Four of these hang a sealed outdoor box and its contents, about 65 N in all, from 6 mm wall screws, and 200,000 are needed a year. Each is held to the box's back by one 4.2 x 16 mm pan-head screw, head 8 mm across and 3.5 mm high, in a blind pilot 26 mm in from the end of the box, with blind holes 4.7 mm wide and 2.2 mm deep, 8 mm either side of it along the box. It must be packed within the box's outline, then refitted by the installer so that the wall screw can be driven clear of the box's end, with some allowance for badly drilled walls; the box may stand at most 10 mm off the wall.

Turning the bracket round its own screw lets one part serve both packing and hanging. Two pegs, 4.5 mm across and 2 mm high, drop into the blind holes in either position, so the box cannot swing on its brackets if a screw relaxes.

The wall slot is centred 42 mm from the box screw, 16 mm past the end of the box, where a driver reaches it. It is 6.6 mm wide and gives 5 mm of adjustment.

PC-ABS is tough and does not rust. The bracket is injection moulded as a tray 16 mm wide with a 2.5 mm floor and sides, solid round the slot where the wall screw clamps. It is 6.5 mm thick: floor and screw head take 2.5 + 3.5 = 6 mm, so the head stays clear of the wall.

The part in CadQuery (millimetres):

```python
"""Wall bracket. Packed turned inward; the installer lifts it off its pegs, turns the slot out past the end of the box, and screws it down again."""

import cadquery as cq

DRAFT = 0.6
LIP = 2
BORE_LEAD = 0.4
SCREW_HOLE = 4.8
BRACKET_SPAN, BRACKET_WIDTH, BRACKET_THICK, BRACKET_WALL = 42, 16, 6.5, 2.5
PEG = 4.5
PEG_HEIGHT = 2
PEG_PITCH = 16
WALL_HOLE, WALL_SLOT = 6.6, 5  # clears an M6 wall screw, and gives it this much to spare

tail, tip = -PEG_PITCH / 2, BRACKET_SPAN + WALL_SLOT / 2
middle = (tail + tip) / 2

bracket = (
    cq.Workplane("YZ")
    .center(0, middle)
    .slot2D(tip - tail + BRACKET_WIDTH, BRACKET_WIDTH, 90)
    .extrude(BRACKET_THICK, taper=DRAFT)
)

pocket_width = BRACKET_WIDTH - 2 * BRACKET_WALL
boss_width = BRACKET_WIDTH - 2 * LIP
pocket = (
    cq.Workplane("YZ")
    .workplane(offset=BRACKET_THICK)
    .center(0, middle)
    .slot2D(tip - tail + pocket_width, pocket_width, 90)
    .extrude(BRACKET_WALL - BRACKET_THICK, taper=DRAFT)
)
boss = (
    cq.Workplane("YZ")
    .workplane(offset=BRACKET_THICK)
    .center(0, BRACKET_SPAN)
    .slot2D(WALL_SLOT + boss_width, boss_width, 90)
    .extrude(BRACKET_WALL - BRACKET_THICK, taper=-DRAFT)
)
bracket = bracket.cut(pocket.cut(boss))

screw_hole = cq.Workplane("YZ").circle(SCREW_HOLE / 2).extrude(BRACKET_THICK, taper=-DRAFT)
wall_slot = (
    cq.Workplane("YZ")
    .center(0, BRACKET_SPAN)
    .slot2D(WALL_SLOT + WALL_HOLE, WALL_HOLE, 90)
    .extrude(BRACKET_THICK, taper=-DRAFT)
)
bracket = bracket.cut(screw_hole).cut(wall_slot)

pegs = (
    cq.Workplane("YZ")
    .pushPoints([(0, -PEG_PITCH / 2), (0, PEG_PITCH / 2)])
    .circle(PEG / 2)
    .extrude(-PEG_HEIGHT, taper=DRAFT)
)
bracket = bracket.union(pegs).faces("<X").edges().chamfer(BORE_LEAD)

result = bracket
```
